Two cellular whip antennas, 208 mm long and 15 g each, stand on a hexacopter's upper deck, on the right as seen from in front of its nose, and this part carries them. Measured outward from the aircraft's centre, backward from the arm's line and up from the deck, their jacks' nuts sit at 177.5 and 200.5 mm out, both 9.5 mm back and 25 mm up. Both antennas lean back 17°; the inner one also leans 11° toward the centre and the outer one 21° away from it. Each screws onto an SMA bulkhead jack with an 11 mm stud and a 2 mm panel nut, and the jack's cable arrives from the centre side. The deck is 3 mm thick and has M3 nuts on its underside, 186 mm out, at 8.5 mm forward and 22.5 mm back. Arm screws with 7 mm heads stand 199 mm out, 32 mm forward and back. The rotors shake everything. Two a year.

Two faces with different compound angles would need two awkward set-ups on a mill. Printed in PA12 they cost nothing extra. The body is a block 42 mm by 38 mm, cut off on top by the two antenna planes, so each jack nut sits flat. Its rear face stays 2.5 mm clear of the nearest arm screw's head.

Under the planes I leave a roof of 3 mm. With the 2 mm nut, that leaves 6 mm of the jack's stud for the antenna. The holes are 6.5 mm.

Below the roof a tunnel 22 mm wide runs right through from the centre side outward. It is open underneath, so the jacks go in before the mount is on the deck, and their cables leave toward the centre. The front and rear walls are 8 mm thick and hold the M3 screws. Each screw sits in a recess 6.4 mm wide, open to the outside, with its seat 7 mm above the deck, so a key reaches it from above.

The model, in CadQuery:

```python
"""Whip mount right."""

import cadquery as cq

THICK = 3
CLEAR = {2: 2.4, 3: 3.4, 4: 4.5}  # clearance holes
BROACH_GRIP, HEAD_ROOM = 10, 6.4  # what an M3 x 12 clamps on one of the deck's nuts, the deck included; the recess for its head
LEAN = 17
WHIP_Y, WHIP_Z, WHIPS = 9.5, 25, ((177.5, -11), (200.5, 21))  # x and splay of the two on one side
MOUNT_X, MOUNT_Y, MOUNT_WALL, MOUNT_ROOF, MOUNT_BOLT_X, MOUNT_BOLT_IN = (167, 209), (-12, 26), 8, 3, 186, 3.5
SMA_HOLE = 6.5
MOUNT_BOLTS = [(MOUNT_BOLT_X, MOUNT_Y[0] + MOUNT_BOLT_IN), (MOUNT_BOLT_X, MOUNT_Y[1] - MOUNT_BOLT_IN)]
MAST_AXIS = cq.Location((0, 0, 0), (1, 0, 0), -LEAN)


def whip_pad(x, splay):
    pad = cq.Location((x, WHIP_Y, WHIP_Z)) * MAST_AXIS * cq.Location((0, 0, 0), (0, 1, 0), splay)
    return cq.Workplane(cq.Plane(pad))


def under_pads(drop, box):
    """What lies in a box and more than drop under both antenna pads."""
    body = (
        cq.Workplane("XY")
        .box(box[1] - box[0], box[3] - box[2], 2 * WHIP_Z, centered=False)
        .translate((box[0], box[2], 0))
    )
    for pad in WHIPS:
        body = body.cut(whip_pad(*pad).workplane(offset=-drop).rect(200, 200).extrude(100))
    return body


block = under_pads(0, (*MOUNT_X, *MOUNT_Y))
tunnel = under_pads(MOUNT_ROOF, (*MOUNT_X, MOUNT_Y[0] + MOUNT_WALL, MOUNT_Y[1] - MOUNT_WALL))
mount = block.edges("|Z").fillet(3).cut(tunnel)
for pad in WHIPS:  # SMA bulkhead holes
    mount = mount.cut(whip_pad(*pad).circle(SMA_HOLE / 2).extrude(1.5 * MOUNT_ROOF, both=True))
mount = mount.cut(  # the way for each screw and its key
    cq.Workplane("XY", origin=(0, 0, BROACH_GRIP - THICK))
    .pushPoints([(MOUNT_BOLT_X, y) for y in MOUNT_Y])
    .slot2D(2 * MOUNT_BOLT_IN + HEAD_ROOM, HEAD_ROOM, 90)
    .extrude(2 * WHIP_Z)
)
mount = mount.cut(cq.Workplane("XY").pushPoints(MOUNT_BOLTS).circle(CLEAR[3] / 2).extrude(BROACH_GRIP))

result = mount
```
